A robot cart has a start button that operators strike with the flat of the hand. This part carries it on one long side of the cart.

- Datum: the upper edge of an 80 mm slotted profile's front face. The deck above ends flush with that face.
- The profile's groove runs 20 mm below the datum and takes M8 slot nuts anywhere along it. Seen from the front, it ends 37 mm to the left of the button's axis, at a corner post whose face is flush with the profile's.
- The button is a 22 mm type, axis vertical, 92 mm in front of the face. It has a Ø30 collar, stands 19 mm above its seat and reaches 34 mm below it. Its nut is 27 across flats.
- The button's top must stay below the datum, so that a box slid off the deck passes over it.
- Someone may lean on it with 250 N.
- Indoor workshop, coolant mist.
- 150 a year.

The groove gives a vertical face to bolt to, and the button needs a horizontal seat, so one right-angle bend does the job. The blank is laser-cut from 3 mm 5052, which bends without cracking at a 3 mm inside radius.

The seat lies 40 mm below the datum, so the button's top ends 21 mm below it. The ledge reaches 118 mm out, which leaves metal in front of the Ø22.3 button hole.

The ledge's two front corners are rounded to 20 mm in the blank, and all its edges are deburred. Square corners would stand 118 mm out from the cart, 670 mm above the floor, and could gash a passing thigh or a hand that misses the button.

Leaning on the button bends the sheet most at the fold: 250 N × 89 mm = 22 N m. At 134 mm width the section modulus is 134 × 3²/6 = 201 mm³, so the stress is about 110 MPa, well under the sheet's yield of about 190. A bracket 60 mm wide would reach about 250 MPa and stay bent.

Two 9 mm holes, 60 mm apart, take M8 screws into the groove and stop the shelf from turning. They lie 25 mm to the left of the button's axis and 35 mm to the right, because the groove ends 37 mm to the left.

CAD program (FreeCAD, mm):

```python
"""Button shelf."""

import FreeCAD as App
import Part
from FreeCAD import Vector

CLEARANCE = {3: 3.4, 4: 4.5, 5: 5.5, 6: 6.6, 8: 9, 10: 11, 12: 13.5, 16: 17.5}
SLOT_PITCH = 40
SHELF_W = 134
SHELF_REACH = 118
SHELF_T = 3
SHELF_R = 20  # the ledge's front corners, at thigh height; all edges are deburred
SHELF_SCREWS = (-25, 35)
BUTTON_OUT = 92
BUTTON_HOLE = 22.3


def edges_at(shape, *middles):
    """The edges of a shape that have their middles at these points."""
    return [e for e in shape.Edges if any(e.CenterOfMass.distanceToPoint(m) < 0.01 for m in middles)]


def drilled(place, way, diameter):
    """A cutter through the sheet, from a place on its face; way points out of the sheet."""
    return Part.makeCylinder(diameter / 2, 3 * SHELF_T, place + way * SHELF_T, way * -1)


SHELF_HOLES = [Vector(x, -SHELF_T, -SLOT_PITCH / 2) for x in SHELF_SCREWS]
BUTTON_SEAT = Vector(0, -BUTTON_OUT, -SLOT_PITCH)

bottom = -SLOT_PITCH - SHELF_T
section = [(0, 0), (-SHELF_T, 0), (-SHELF_T, -SLOT_PITCH), (-SHELF_REACH, -SLOT_PITCH), (-SHELF_REACH, bottom), (0, bottom), (0, 0)]
profile = Part.makePolygon([Vector(-SHELF_W / 2, y, z) for y, z in section])
shelf = Part.Face(profile).extrude(Vector(SHELF_W, 0, 0))

# the bend, inside and outside
shelf = shelf.makeFillet(SHELF_T, edges_at(shelf, Vector(0, -SHELF_T, -SLOT_PITCH)))
shelf = shelf.makeFillet(2 * SHELF_T, edges_at(shelf, Vector(0, 0, bottom)))

corners = [Vector(x, -SHELF_REACH, bottom + SHELF_T / 2) for x in (-SHELF_W / 2, SHELF_W / 2)]
shelf = shelf.makeFillet(SHELF_R, edges_at(shelf, *corners))

for place in SHELF_HOLES:
    shelf = shelf.cut(drilled(place, Vector(0, -1, 0), CLEARANCE[8]))
shelf = shelf.cut(drilled(BUTTON_SEAT, Vector(0, 0, 1), BUTTON_HOLE))

result = shelf
Part.show(result)
```
